Background: a serving robot's right post is an aluminium channel, open to the outside, with a 4 mm cable lying in it. This piece closes it.

Datum: the floor under the middle of the drive axle; x to the right, y rearward, z up.
- Channel: 28 mm wide inside, its floor at x = 213, leaning back 8.5 degrees from y = 0 at z = 234.
- An inner cover meets this one at x = 223, with a tongue 1.35 mm inside the outline.
- Outer surface flush with the hood at z = 420, whose side is bowed: x = 231 at y = 0, 230.8 at y = -31 and 229.1 at y = 110. Flush with the shoulder cover at x = 229.5, z = 1,020; the seam there is square to the channel, from z = 1,024 in front to 1,014 behind.
- Outline: y -31 to 110 at z = 420, and y 86 to 148 at z = 1,020.
- 3.5 mm tapping screws come through the channel's floor from inside at z 449, 650, 851 and 985, and reach 8 mm past it.
- The outside is smooth, for wiping.
- Yearly need: 2,000.

A smooth outside means that every fastener comes from within. Four bosses on the back of the cover reach into the channel and end on its floor at x = 213. The screws pull them against the metal, so the cover sits at a fixed depth however hard they are driven.

The bosses are 6.6 mm across at the tip and little more at the root. In a channel 28 mm wide that leaves about 10 mm on each side, enough for the 4 mm cable to pass.

The shell is PC-ABS with a 2.5 mm wall and only about 8 mm deep. Its walls, ends and bosses leave a straight-pull mould with 1 degree of draft. Cut square, the two ends would lie along the pull and drag in the mould. Their lean makes the outer face the shorter, by about 0.14 mm at the foot, so the seams to hood and shoulder open from 0.3 mm at the inner cover to about 0.4 mm outside. A lip of 1.2 mm along its two long edges overlaps the inner cover's tongue and hides the gap between the covers. From x = 231, where its foot stands out furthest, the outer face slopes in by 1.5 mm over its height, to meet the shoulder flush. Its foot takes the hood's bow, an arc of 3,220 mm radius, and runs out to flat at the top, with the wall behind it kept at 2.5 mm. A face flat across would stand proud of the hood by 1 mm at y = 80 and by 1.7 mm at y = 105, where the cover's rounded edge begins.

The part in CadQuery (millimetres):

```python
"""Right outer cover."""

import math
import cadquery as cq

THIN = 2.5  # wall
DRAFT = 1
SEAM = 0.3
LAP, LIP = 2, 1.2  # covers meet in a step: its depth and the outer lip
BOSS_D, PILOT_D = 7, 2.7  # for tapping screws of 3.5
HOOD_TOP = 420
HOOD_BOW = 3220  # radius of the hood's side, at its top
RAMP = [(-270, 221), (-58, 286), (-31, HOOD_TOP)]  # y, z: the hood's top line sweeps up into the posts
REAR_RAMP = [(110, HOOD_TOP), (115, 273), (270, 235)]
LEAN, LEAN_Z = 8.5, 234  # the frame leans back about the line y = 0 at this height
SHOULDER_X, SHOULDER_Z = 100, 1022  # centre of the bends
SHOULDER_IN = 99
SHOULDER_OUT = 129.5
SHOULDER_DROP = 3
OUTER_R = 5
POST_IN, POST_PART, POST_OUT = SHOULDER_X + SHOULDER_IN, 223, 231
POST_TOP, POST_SCREW = 1020, 985
POST_FRONT = [RAMP[-1], (86, POST_TOP)]
POST_REAR = [REAR_RAMP[0], (120, 700), (148.5, POST_TOP)]
FRAME_X = 205
FRAME_WEB = 8
SHELF_LOW = 508
SHELF_PITCH = 201
SHELVES = [SHELF_LOW + k * SHELF_PITCH for k in range(3)]
COVER_SCREW = -59


def tan(degrees):
    return math.tan(math.radians(degrees))


def polar(r, degrees):
    return r * math.cos(math.radians(degrees)), r * math.sin(math.radians(degrees))


def frame_y(z):
    """The middle of the arch frame at that height."""
    return (z - LEAN_Z) * tan(LEAN)


def leaning(origin, degrees):
    """A plane that faces forward and leans back."""
    c, s = polar(1, degrees)
    return cq.Plane(origin=origin, xDir=(1, 0, 0), normal=(0, -c, s))


ARCH = leaning((0, frame_y(SHOULDER_Z), SHOULDER_Z), LEAN)


def pin(y, z, d, x0, x1, draft=DRAFT):
    """A boss or core pin along x that is d across at x1 and grows toward x0."""
    root_r = d / 2 + abs(x1 - x0) * tan(draft)
    return (
        cq.Workplane("XY", origin=(0, y, z))
        .polyline([(x0, 0), (x0, root_r), (x1, d / 2), (x1, 0)])
        .close()
        .revolve(360, (0, 0, 0), (1, 0, 0))
    )


def post_outline(x, inset, past=0.05):
    """A post from the side, drawn on past both of its seams; past the lower one by that share of its length."""
    low, high = [cq.Vector(*p) for p in POST_FRONT]
    front_low = low + (low - high) * past
    front_high = high + (high - low) * 0.05
    arc = cq.Edge.makeThreePointArc(*[cq.Vector(*p) for p in POST_REAR])
    center = arc.arcCenter()
    above = center + cq.Vector(0, 0, 1)
    rear_low = arc.rotate(center, above, 14 * past).startPoint()
    rear_high = arc.rotate(center, above, -0.7).endPoint()
    outline = (
        cq.Workplane("YZ", origin=(x, 0, 0))
        .moveTo(front_low.x, front_low.y)
        .lineTo(rear_low.x, rear_low.y)
        .threePointArc(POST_REAR[1], (rear_high.x, rear_high.y))
        .lineTo(front_high.x, front_high.y)
        .close()
    )
    return outline.offset2D(-inset, "intersection") if inset else outline


def face_x(y, z):
    """The outer face: bowed like the hood at its foot, and flat at the shoulder."""
    up = (z - HOOD_TOP) / (POST_TOP - HOOD_TOP)
    return POST_OUT - up * (POST_OUT - SHOULDER_X - SHOULDER_OUT) - (1 - up) * y**2 / (2 * HOOD_BOW)


def face_section(z, wall):
    """What lies inside the outer face at that height, or inside its wall."""
    half = 200
    crown, edge = face_x(0, z) - wall, face_x(half, z) - wall
    return (
        cq.Workplane("XY", origin=(0, 0, z))
        .moveTo(edge, -half)
        .threePointArc((crown, 0), (edge, half))
        .lineTo(POST_IN, half)
        .lineTo(POST_IN, -half)
        .close()
        .val()
    )


def post_body(wall=0):
    """The outer half of the right post, from the parting on."""
    inside = cq.Solid.makeLoft([face_section(z, wall) for z in (HOOD_TOP - 120, POST_TOP + 120)], True)
    body = (
        post_outline(POST_PART - (LAP + 0.5 if wall else 0), wall)
        .extrude(40, taper=DRAFT)
        .intersect(cq.Workplane(obj=inside))
    )
    long_edges = body.faces(">X").edges().sort(lambda e: e.Length()).vals()[-2:]
    return body.newObject(long_edges).fillet(OUTER_R - wall)


def post_shell():
    rebate = post_outline(POST_PART - 1, LIP).extrude(LAP + 1, taper=DRAFT)
    lean = cq.Vector(tan(DRAFT), 0, 0)  # draft of the ends, from the parting on
    foot = cq.Plane(origin=(POST_PART, 0, HOOD_TOP + SEAM), normal=cq.Vector(0, 0, 1) - lean)
    head = cq.Plane(
        origin=ARCH.toWorldCoords((POST_PART, -SHOULDER_DROP - SEAM, 0)),
        normal=ARCH.yDir + lean,
    )
    return (
        post_body()
        .cut(rebate)
        .cut(post_body(THIN))
        .cut(cq.Workplane(foot).rect(1000, 1000).extrude(-200))
        .cut(cq.Workplane(head).rect(1000, 1000).extrude(200))
    )


COVER_HOLES = [(frame_y(z), z) for z in (*[shelf + COVER_SCREW for shelf in SHELVES], POST_SCREW)]


def make_right_outer_cover():
    cover = post_shell()
    for y, z in COVER_HOLES:  # bosses that reach into the frame's channel
        root = face_x(y, z) - 1.5
        cover = cover.union(pin(y, z, BOSS_D - 0.4, root, FRAME_X + FRAME_WEB))
        cover = cover.cut(pin(y, z, PILOT_D - 0.1, FRAME_X + FRAME_WEB - 1, root - 1, 0.5))
    return cover


result = make_right_outer_cover()
```
